This shaft carries the turn of an outside handle to a drive arm inside a switch enclosure. Positions are in mm along its axis from the wall's outer face, outward positive.

- Bronze bush: bore 20, from -6 to 13.5.
- Handle: 5 mm plate, inner face at 13.8.
- Drive arm: 4 mm plate, from -17 to -13.
- Handle and arm each have a 20.2 mm hole with two flats 10.25 apart; the flats of both are parallel.
- An interlock slide passes 15.4 from the axis, between -8 and -5.5.

The handle goes on from outside and the arm from inside, and both must come off again. The shaft must not slide out of the bush.

A hook stick may push the handle with 250 N at 170 mm, or 42.5 N·m, and all of it can reach the arm. Expect 8,000 operations of 90°, greased, indoors. Quantity: 1,500 a year.

Torque has to pass through two thin plates, so the contact at their flats decides the material. At the arm each flat is 17.2 mm wide and 3.8 long. The torque presses on half of each, about 5.7 mm from the axis: 42,500 / (2 x 5.7) = 3.7 kN, or 114 MPa on average. The fit has play, so the corners see more. Hence 42CrMo4, turned from bar, with the flats milled 10 mm apart and the whole zinc plated.

The journal is 19.9 across. A collar 26 across and 7 long bears on the bush's inner end and gives the arm its seat; its 13 mm radius clears the slide. With the handle on, the shaft is trapped with 0.3 mm of end play.

Each flatted end is 0.2 mm shorter than its plate, so a screw's washer clamps the plate and not the shaft. One 5 mm hole runs right through and is tapped M6, 13 deep, from both ends.

The part in build123d (millimetres):

```python
"""Shaft. z = 0 is its inner end, at -16.8 from the wall's outer face; z runs outward."""

from build123d import *

WIDTH = 432
SHEET = 1.5
FRAME_T = 3
LEVER = 4
BAR = 5
BOX_X = WIDTH / 2 - 2 * SHEET
M6 = 6
PLAY = 0.3
HEAD_H = 1.5
WALL_GRIP = SHEET + FRAME_T
FRAME_X = BOX_X - WALL_GRIP
LEVER_LIFT = 4
LEVER_X = FRAME_X - LEVER_LIFT - LEVER
YOKE_X = LEVER_X - 0.5  # outer face of the drive arm
SHAFT_D = 20
SHAFT_FLATS = 10
SHAFT_THREAD = 13
BUSH_D = 26
BUSH_L = 13.5
HANDLE_X = BOX_X + BUSH_L + PLAY
ABOVE = (Align.CENTER, Align.CENTER, Align.MIN)


def block(x, y, z, mode=Mode.ADD):
    with Locations((x[0], y[0], z[0])):
        Box(x[1] - x[0], y[1] - y[0], z[1] - z[0], align=Align.MIN, mode=mode)


def holes(d, places, reach=6):
    with Locations(*places):
        Cylinder(d / 2, 2 * reach, mode=Mode.SUBTRACT)


def shoulders(steps, z=0):
    """Cylinders of (diameter, length), one on the other."""
    for d, length in steps:
        with Locations((0, 0, z)):
            Cylinder(d / 2, length, align=ABOVE)
        z += length


SHAFT_STEPS = [(SHAFT_D - 0.1, LEVER - 0.2), (BUSH_D, FRAME_X - HEAD_H - YOKE_X), (SHAFT_D - 0.1, HANDLE_X - FRAME_X + HEAD_H), (SHAFT_D - 0.1, BAR - 0.2)]
SHAFT_L = sum(length for _, length in SHAFT_STEPS)

with BuildPart() as shaft:
    shoulders(SHAFT_STEPS)
    for z in ((0, SHAFT_STEPS[0][1]), (SHAFT_L - SHAFT_STEPS[-1][1], SHAFT_L)):  # flats for the drive arm and the handle
        block((SHAFT_FLATS / 2, SHAFT_D), (-SHAFT_D, SHAFT_D), z, Mode.SUBTRACT)
        block((-SHAFT_D, -SHAFT_FLATS / 2), (-SHAFT_D, SHAFT_D), z, Mode.SUBTRACT)
    Hole((M6 - 1) / 2)
    holes(M6, [(0, 0, 0), (0, 0, SHAFT_L)], SHAFT_THREAD)

result = shaft.part
```
